There is a hand hole in the side of a robot's cabinet, 124 x 112 mm with 6 mm corners, cut in 1 mm painted steel. A flat aluminium panel, 2 mm thick and 154 x 132 mm with 6 mm corners, covers it from outside. Four M4 screws at the corners of a 140 x 80 mm rectangle pull it on. All three share one centre.

Keep out the disinfectant that settles on the cabinet and runs down it. Nothing stops the panel except whatever you put between it and the wall, and it should stand off no more than 1.5 mm. It comes off whenever the fog unit is descaled. We build 300 robots a year.

With no hard stop for the screws, soft foam would be crushed flat beside them and stay loose in between. Solid EPDM rubber holds its thickness, and a 1 mm sheet would keep the panel close to the wall, but it would not seal all round. To squeeze it to 0.8 mm, a fifth of its thickness, takes at least 0.6 MPa (modulus about 3 MPa), which is 6 N on each millimetre of the 10 mm band along the top. Over the 140 mm between screws, the upper half of the 2 mm panel would bow nearly 10 mm under that load. So the rubber would be squeezed only near the screws, and water could creep in between them.

So the gasket is soft closed-cell EPDM sponge, 1.5 mm thick, and the screws get a hard stop: an M4 washer, 9 mm across and 0.8 mm thick, stuck to the panel round each screw hole. The panel's designer is asked for these four washers. They are set over 4 mm pins in a jig while the glue dries, because their 4.3 mm bores leave the screws less play than the panel's 5 mm holes. The panel stands off 0.8 mm at the screws. Squeezed by a fifth, such sponge presses with about 0.025 MPa, or 0.25 N on each millimetre of the top band, which bows the panel by about 0.4 mm. By that sum the panel stands off 1.2 mm midway between the screws, and the sponge there is still squeezed by a fifth. Beside the washers it is squeezed by nearly half and presses harder, so the panel bows rather more, and the middle is squeezed rather less. A much limper panel would even lift off there. Reckoned as a beam on springs, which push back with 0.25 N on each millimetre of band for every 0.3 mm of squeeze and are pressed down 0.7 mm at the screws, this one keeps the middle squeezed by about 0.24 mm, a sixth. It stands off just under 1.3 mm there, within the 1.5 mm allowed.

It covers the whole overlap: 154 x 132 mm outside like the panel, with a window of 124 x 112 mm like the hole. That gives bands of 15 mm at the sides and 10 mm above and below. The screws and their washers stand in 9 mm holes in the wide bands, with 2.5 mm of sponge left outside each and 3.5 mm inside, so water cannot reach the hand hole past a screw.

A steel-rule die cuts it from self-adhesive sheet. It is stuck to the panel and comes away with it.

The model, in CadQuery:

```python
"""Side gasket."""

import cadquery as cq

ACCESS = (124, 112, 6)
ACCESS_PANEL = (154, 132)
ACCESS_HOLES = (140, 80)
ACCESS_GASKET_T = 1.5  # closed-cell EPDM sponge, squeezed to 0.8 at the screws
ACCESS_STOP_D = 9  # M4 washers on the panel, 0.8 thick, stop the screws

size = ACCESS_PANEL
corner = 6
t = ACCESS_GASKET_T
d = ACCESS_STOP_D
width, height, window_corner = ACCESS

window = cq.Workplane("XY").rect(width, height).extrude(t).edges("|Z").fillet(window_corner)

result = (
    cq.Workplane("XY")
    .rect(*size)
    .extrude(t)
    .edges("|Z")
    .fillet(corner)
    .cut(window)
    .cut(cq.Workplane("XY").rarray(*ACCESS_HOLES, 2, 2).circle(d / 2).extrude(t))
)
```
